Three M3 set screws adjust the height and tilt of an aluminium bracket under a stage's carriage, and would dig into it. A pad is needed between them. Datum: the axis of the M4 screw that pulls bracket and carriage together. Sizes in mm.
- Set screws: flat tips about 2 across, at (-8.7, 0) and (4.35, ±7.5).
- The M4 screw passes through the pad.
- The pad lies in a slot in the bracket, 22.4 long and open at both sides; the bracket is 19 wide there.
- Slot floor to carriage: 1.3, part of which must stay free for adjustment.
- The M4 pulls with about 3.75 kN.
- 400 a year.

Each tip carries about 1.25 kN on 3.1 mm², some 400 MPa. That is more than the 240 MPa yield of common 6061-T6 aluminium, so the tips would sink in and the setting would drift. Hard-rolled 301 strip takes it without heat treatment, and it doesn't rust.

One plate is easier to fit than three loose pads. At 22 x 19 mm it drops into the slot with 0.4 mm to spare lengthwise and lies flush with the bracket's sides, and all three tips land fully on it. The 4.5 mm hole clears the M4, which also keeps the plate from sliding out sideways.

With 1 mm of thickness, 0.3 mm is left below the carriage for adjustment. The outline is flat and the strip is hard, so I laser cut it; a punch would wear and needs a tool that 400 pieces don't repay. Corners are rounded to 1 mm.

The part in FreeCAD (millimetres):

```python
"""Jack plate. Hard strip that keeps the tips of the jack screws from sinking into the bracket."""

import FreeCAD as App
import Part
from FreeCAD import Vector

CLEAR = {2: 2.4, 2.5: 3.1, 3: 3.4, 4: 4.5}
BRACKET_W = 19
JACK_PLATE_L = 22
JACK_PLATE_T = 1
JACK_PLATE_R = 1

plate = Part.makeBox(
    JACK_PLATE_L, BRACKET_W, JACK_PLATE_T, Vector(-JACK_PLATE_L / 2, -BRACKET_W / 2, 0)
)
corners = [e for e in plate.Edges if abs(e.CenterOfMass.z - JACK_PLATE_T / 2) < 1e-6]
plate = plate.makeFillet(JACK_PLATE_R, corners)
plate = plate.cut(Part.makeCylinder(CLEAR[4] / 2, JACK_PLATE_T))

result = plate
Part.show(result)
```
